- Body of a miniature pneumatic gripper: cylinder, jaw guide and robot mount. 10,000 a year.
- Datum: base at Z 0; X along jaw travel.
- Piston for a 12 mm bore, underside at Z 19.7 down to 14.04; spring 9.5 mm across, standing at Z 1.8.
- Gland 12.4 mm, collar 12.9 mm from Z 31.5; O-ring about 12.9 mm across on the gland; circlip 13 × 1 at Z 33.
- Pins 2 × 12 across Y at X ±10.2, Z 40.1; levers 3 mm thick, hubs 5 mm.
- Jaw feet 8.95 × 3.25 mm, soles at Z 43.2; webs 4.5 mm, posts 7 mm.
- Band from Z 35, snap-on cap from Z 37.5, both 32 × 15.5 mm outside; cap eyes at Z 38.5 to 40.1.
- M3 with 5 mm sleeves, 16 mm apart: base, and broad faces at Z 7.5.
- M3 ports on one end at Z 10.5 and 26; throttle 2.06 × 2 mm behind the upper. Two 4 mm switches.
- 8 bar; 60 N and 3 N m per jaw.

The bore must be smooth and tight and the guide must wear well, so I mill the body from extruded 6061-T6 bar, hone the bore and hard anodise it all. A casting could open pores under the hone.

The base screws leave no room for a 12 mm bore to come out, so it is blind. From the top it steps from 13 to 12.5 to 12 mm with 30° cones. The piston seal then passes the upper port's hole, and the O-ring the circlip groove, without touching. A 12.3 mm run-out at the floor frees the hone.

Above Z 35 the body steps in by 1.05 mm for band and cap. There the bore would leave a 0.2 mm skin on the broad faces, so a 10 mm window opens them. The T-slot is 9 × 3.3 mm. The lever slot's floor lies 0.1 mm under the hubs, so a lever slides in at its pin's height. Ridges about 0.6 mm high on the ends, beside the lever slot, catch the cap, with 30° to go on and 45° to come off.

The part in CadQuery (millimetres):

```python
"""Housing."""

from math import radians, sqrt, tan
import cadquery as cq

LOOSE = 0.2  # beside moulded faces
EDGE = 0.3  # edge radii and lead-ins
LEAD_ANGLE = 30  # of the lead-ins for seals, band and cap, from the upright
LEAD_RUN = 1 / tan(radians(LEAD_ANGLE))
M3 = 3
M3_CORE = 2.5
DRILL_POINT = 140
BODY_W = 32
BODY_T = 15.5
SIDE_R, CORNER_R = 60, 0.4
SHOULDER_Z = 35
CAP_TOP = 51
CAP_WALL, CAP_ROOF = 0.8, 1
NECK_TOP = CAP_TOP - CAP_ROOF - LOOSE
NECK_INSET, NECK_CORNER_R = CAP_WALL + 0.25, 1
WINDOW_W = 10  # the neck is open where the bore would leave only a skin
MOUNT_PITCH, MOUNT_Z = 16, 7.5
RECESS_D, RECESS_DEPTH, RECESS_CHAMFER = 5, 1.2, 0.2
HOUSING_RECESS_D = RECESS_D + 0.04  # the anodic layer takes 0.03
MOUNT_THREAD = 6  # from each broad face
BASE_THREAD, BASE_DRILL = 5.5, 7
PORT_Y, PORT_Z = -3, (10.5, 26)
PORT_SPOT_D, PORT_SPOT_DEPTH = 7, 1
PORT_THREAD, PORT_DRILL = 4, 5  # from the spot face
PASSAGE_D, PASSAGE_END = 1, (-3.4, -4.6)
THROTTLE_L = 2
THROTTLE_SEAT_D = 2
THROTTLE_X = -BODY_W / 2 + PORT_SPOT_DEPTH + PORT_DRILL + THROTTLE_L
SENSOR_X, SENSOR_Y, SENSOR_D, SENSOR_DEPTH = 13, 4.3, 4.2, 32
SLIT_W, SLIT_FLOOR_X, SLIT_END_Z, SLIT_RUNOUT_R = 2.5, 14, 27.5, 8
JAW_STROKE = 3
POST_T = 7
GUIDE_Z, GUIDE_H, GROOVE_H = 43.2, 3.3, 2.8
GUIDE_W = 9
WEB_T = 4.5
RIB_CLEAR = 0.15
RIB_TOP = GUIDE_Z + GUIDE_H + GROOVE_H - RIB_CLEAR
PIVOT_X, PIVOT_Z = 10.2, 40.1
PIVOT_D = 2
PIN_PLAY, LOBE_PLAY = 0.02, 0.02
ROD_ARM, JAW_ARM = 7.4, 4
LEVER_T, HUB_D = 3, 5
LEVER_SLOT_W, LEVER_SLOT_Z = LEVER_T + 0.3, PIVOT_Z - HUB_D / 2 - 0.1
FLARE_X, FLARE_ANGLE = 14, 20
ARM_ROOM_X, ARM_ROOM_Z = 9.2, 36.5
JAW_TRAVEL = JAW_STROKE + PIN_PLAY + 2 * LOBE_PLAY
STROKE = JAW_TRAVEL * ROD_ARM / JAW_ARM
BORE_D, SEAT_D, MOUTH_D = 12, 12.5, 13
PISTON_Z, SEAT_Z, MOUTH_Z = 19.7, 24.4, 30.8
BORE_FLOOR = PISTON_Z - STROKE
SEAT_CONE, MOUTH_CONE = (SEAT_D - BORE_D) / 2 * LEAD_RUN, (MOUTH_D - SEAT_D) / 2 * LEAD_RUN
MOUTH_LEAD = 0.5
RUNOUT_D, RUNOUT_W = 12.3, 1.1  # for the hone
SPRING_POCKET_D, SPRING_FLOOR = 10, 1.8
RING_Z, RING_T, RING_GROOVE_D, RING_GROOVE_W = 33, 1, 13.6, 1.1
CATCH_Z, CATCH_H, CATCH_R = 38.3, 0.75, 15.7
CATCH_TOP = CATCH_Z + CATCH_H + CATCH_H * LEAD_RUN
MOUNT_X = (-MOUNT_PITCH / 2, MOUNT_PITCH / 2)
ON_FLOOR = (True, True, False)


def corner_x(inset=0):
    """Where a crowned narrow face meets a broad face."""
    return BODY_W / 2 - SIDE_R + sqrt((SIDE_R - inset) ** 2 - (BODY_T / 2 - inset) ** 2)


def outline(inset=0, corner=CORNER_R):
    """The body's section, inset all round."""
    x, y, apex = corner_x(inset), BODY_T / 2 - inset, BODY_W / 2 - inset
    return (
        cq.Sketch()
        .arc((x, -y), (apex, 0.0), (x, y))
        .segment((x, y), (-x, y))
        .arc((-x, y), (-apex, 0.0), (-x, -y))
        .segment((-x, -y), (x, -y))
        .assemble()
        .vertices()
        .fillet(corner)
    )


def turned(*points):
    """A round piece about Z, from half its section as (radius, z)."""
    return cq.Workplane("XZ").polyline(points).close().revolve(360, (0, 0, 0), (0, 1, 0))


def bored(d, depth):
    """A flat-bottomed hole, down from z = 0."""
    return cq.Workplane("XY").circle(d / 2).extrude(-depth)


def drilled(d, depth):
    """A blind hole with the drill's point, down from z = 0."""
    point = d / 2 / tan(radians(DRILL_POINT / 2))
    return turned((0, 0), (d / 2, 0), (d / 2, -depth), (0, -depth - point))


def centring_recess(d=RECESS_D):
    """The seat of a centring sleeve, down from z = 0."""
    r = d / 2
    return turned((0, 0), (r + RECESS_CHAMFER, 0), (r, -RECESS_CHAMFER), (r, -RECESS_DEPTH), (0, -RECESS_DEPTH))


def cap_catches():
    """A ridge on each end of the neck, fading out toward the corners: 30 degrees on top to snap on, 45 below to pull off."""
    end = BODY_W / 2 - NECK_INSET
    centre = BODY_W / 2 - SIDE_R
    catch = (
        cq.Workplane("XZ")
        .polyline([
            (end - EDGE, CATCH_Z), (end, CATCH_Z), (end + CATCH_H, CATCH_Z + CATCH_H),
            (end, CATCH_TOP), (end - EDGE, CATCH_TOP),
        ])
        .close()
        .revolve(360, (centre, 0, 0), (centre, 1, 0))
        .intersect(
            cq.Workplane("XY", origin=(end, 0, 0))
            .box(BODY_T, BODY_T - 2 * (NECK_INSET + NECK_CORNER_R), NECK_TOP, centered=ON_FLOOR)
        )
        .intersect(cq.Workplane("XY").circle(CATCH_R).extrude(NECK_TOP))
    )
    return catch.mirror("YZ", union=True)


recess, sensor_hole = centring_recess(HOUSING_RECESS_D), drilled(SENSOR_D, SENSOR_DEPTH)
base_hole, port_hole = drilled(M3_CORE, BASE_DRILL), drilled(M3_CORE, PORT_DRILL)
catches = cap_catches()
neck = (
    cq.Workplane("XY", origin=(0, 0, SHOULDER_Z))
    .placeSketch(outline(NECK_INSET, NECK_CORNER_R))
    .extrude(NECK_TOP - SHOULDER_Z)
    .faces(">Z")
    .edges()
    .chamfer(EDGE * LEAD_RUN, EDGE)
)
housing = cq.Workplane("XY").placeSketch(outline()).extrude(SHOULDER_Z).union(neck).union(catches)

# Window, lever slot and T-slot
housing = housing.cut(
    cq.Workplane("XY", origin=(0, 0, SHOULDER_Z)).box(WINDOW_W, BODY_T, NECK_TOP - SHOULDER_Z, centered=ON_FLOOR)
)
for width, low, high in (
    (LEVER_SLOT_W, LEVER_SLOT_Z, GUIDE_Z),
    (GUIDE_W, GUIDE_Z, GUIDE_Z + GUIDE_H),
    (WEB_T + 2 * RIB_CLEAR, GUIDE_Z + GUIDE_H, RIB_TOP),
    (POST_T + 2 * RIB_CLEAR, RIB_TOP, NECK_TOP),
):
    housing = housing.cut(
        cq.Workplane("XY", origin=(0, 0, low)).box(2 * BODY_W, width, high - low, centered=ON_FLOOR)
    )

# Flared mouths of the lever slot, and room for the rod arms
side, flare = LEVER_SLOT_W / 2, (BODY_W / 2 - FLARE_X) * tan(radians(FLARE_ANGLE))
mouth = (
    cq.Workplane("XY", origin=(0, 0, LEVER_SLOT_Z))
    .polyline([(FLARE_X, -side), (BODY_W / 2, -side - flare), (BODY_W / 2, side + flare), (FLARE_X, side)])
    .close()
    .extrude(GUIDE_Z - LEVER_SLOT_Z)
)
arm_room = (
    cq.Workplane("XY", origin=(0, 0, ARM_ROOM_Z))
    .slot2D(2 * ARM_ROOM_X, LEVER_SLOT_W)
    .extrude(LEVER_SLOT_Z - ARM_ROOM_Z)
)
housing = housing.cut(mouth).cut(mouth.mirror("YZ")).cut(arm_room)

# Spring pocket, run-out, honed bore, gland seat and mouth with its ring groove
groove_top = RING_Z + RING_T
bore = turned(
    (0, SPRING_FLOOR), (SPRING_POCKET_D / 2, SPRING_FLOOR), (SPRING_POCKET_D / 2, BORE_FLOOR),
    (RUNOUT_D / 2, BORE_FLOOR), (RUNOUT_D / 2, BORE_FLOOR + RUNOUT_W), (BORE_D / 2, BORE_FLOOR + RUNOUT_W),
    (BORE_D / 2, SEAT_Z), (SEAT_D / 2, SEAT_Z + SEAT_CONE), (SEAT_D / 2, MOUTH_Z), (MOUTH_D / 2, MOUTH_Z + MOUTH_CONE),
    (MOUTH_D / 2, groove_top - RING_GROOVE_W), (RING_GROOVE_D / 2, groove_top - RING_GROOVE_W),
    (RING_GROOVE_D / 2, groove_top), (MOUTH_D / 2, groove_top),
    (MOUTH_D / 2, NECK_TOP - MOUTH_LEAD * LEAD_RUN), (MOUTH_D / 2 + MOUTH_LEAD, NECK_TOP), (0, NECK_TOP),
)
housing = housing.cut(bore)

# Pivot holes, reamed through both walls and drawn at their size after anodising
housing = (
    housing.copyWorkplane(cq.Workplane("XZ", origin=(0, NECK_INSET - BODY_T / 2, 0)))
    .pushPoints([(PIVOT_X, PIVOT_Z), (-PIVOT_X, PIVOT_Z)])
    .cskHole(PIVOT_D, PIVOT_D + 2 * EDGE, 90, depth=BODY_T)
)

# Mounting holes in the base, and through the broad faces
base_mount = recess.union(base_hole).union(bored(M3, BASE_THREAD)).rotate((0, 0, 0), (1, 0, 0), 180)
side_mount = recess.union(bored(M3, MOUNT_THREAD))
for x in MOUNT_X:
    housing = housing.cut(base_mount.translate((x, 0, 0)))
    for s in (1, -1):
        housing = housing.cut(
            side_mount.rotate((0, 0, 0), (1, 0, 0), -90 * s).translate((x, s * BODY_T / 2, MOUNT_Z))
        )
housing = housing.cut(
    cq.Workplane("XZ").pushPoints([(x, MOUNT_Z) for x in MOUNT_X]).circle(M3_CORE / 2).extrude(BODY_T / 2, both=True)
)

# Air ports, each with a passage into its chamber
spot_x = -BODY_W / 2 + PORT_SPOT_DEPTH
spot = cq.Workplane("XY").circle(PORT_SPOT_D / 2).extrude(PORT_SPOT_DEPTH + EDGE)
for z, end in zip(PORT_Z, PASSAGE_END):
    for tool in (spot, port_hole, bored(M3, PORT_THREAD), bored(PASSAGE_D, end - spot_x)):
        housing = housing.cut(tool.rotate((0, 0, 0), (0, 1, 0), -90).translate((spot_x, PORT_Y, z)))

# Seat of the throttle
throttle_seat = bored(THROTTLE_SEAT_D, THROTTLE_X - spot_x)
housing = housing.cut(throttle_seat.rotate((0, 0, 0), (0, 1, 0), -90).translate((spot_x, PORT_Y, PORT_Z[1])))

# Sensor slots, open at the base
for s in (1, -1):
    housing = housing.cut(
        sensor_hole.rotate((0, 0, 0), (1, 0, 0), 180).translate((s * SENSOR_X, SENSOR_Y, 0))
    )
slits = (
    cq.Workplane("XZ", origin=(0, SENSOR_Y, 0))
    .pushPoints([(s * (SLIT_FLOOR_X + SLIT_RUNOUT_R), 0) for s in (1, -1)])
    .slot2D(2 * SLIT_END_Z + 2 * SLIT_RUNOUT_R, 2 * SLIT_RUNOUT_R, 90)
    .extrude(SLIT_W / 2, both=True)
)
housing = housing.cut(slits)

result = housing
```
